When a cleaning robot's tank is rinsed, water splashes round the hatch. Fan and electrics lie below, so the gap between the tank's neck and the console round it has to be closed.

- Neck: upright, 300 × 190 outside, corners rounded by 40. All sizes below count from its wall.
- Console: the floor of a shallow well, with an opening 5 clear of the neck all round. The floor is flat from there to 15 out.
- The neck is moulded plastic, and its length and width stray by 1% either way. Its height strays by several millimetres from tank to tank and changes with heat, and it must stay free to move up and down.
- The well drains by itself, so no water stands in it for long.
- Neck and console are both in place before this part goes in from above.
- Detergent, 5 to 40 °C. One per robot, 300 a year.

The neck moves up and down, so the seal should wipe its wall and not press on an edge. A flat ring does that at any height.

I cut it from 1.5 mm EPDM sheet, which stands water and detergent. The outside is 324 × 214, 12 beyond the neck. Of that, 7 lie on the console's floor and are bonded there; the inner 5 bridge the gap as a free lip. The opening is 296 × 186, so the lip bears on a neck of true size by 2 all round. The corner radii, 52 and 38, follow the neck's, which keeps lip and bond equally wide round the bends.

It is bonded last, so it can be centred on the neck as it really stands. But the neck's size strays too, and 1% of 300 is 1.5 a side. A lip that bears by only 0.5 would stand 1 clear of the smallest neck at both ends, and water would get through to fan and electrics. With 2, it still bears on the smallest neck by 0.5 at the ends and by 0.4 at the corners, where the strays of length and width add up. On the largest it bears by up to 3.6.

The lip has to turn up against the wall for that, as it does when the ring is pushed down over the neck. That is why the sheet is only 1.5 thick: it bends eight times as easily as one of 3. The model below shows the ring flat, as it is cut. The seal is still to be tested on the first tanks.

CAD program (CadQuery, mm):

```python
"""Hatch collar. It is bonded to the well's floor, and its lip wipes the tank's neck at whatever height that stands.."""

import cadquery as cq

HATCH_W = 300
HATCH_L = 190
HATCH_CORNER = 40
COLLAR_W = 12
COLLAR_T = 1.5  # thin enough for the lip to turn up against the neck; it is drawn flat
COLLAR_BITE = 2  # the neck strays by 1.5 a side


def rounded(width, length, radius):
    return cq.Workplane("XY").rect(width, length).extrude(COLLAR_T).edges("|Z").fillet(radius)


collar = rounded(HATCH_W + 2 * COLLAR_W, HATCH_L + 2 * COLLAR_W, HATCH_CORNER + COLLAR_W).cut(
    rounded(HATCH_W - 2 * COLLAR_BITE, HATCH_L - 2 * COLLAR_BITE, HATCH_CORNER - COLLAR_BITE)
)

result = collar
```
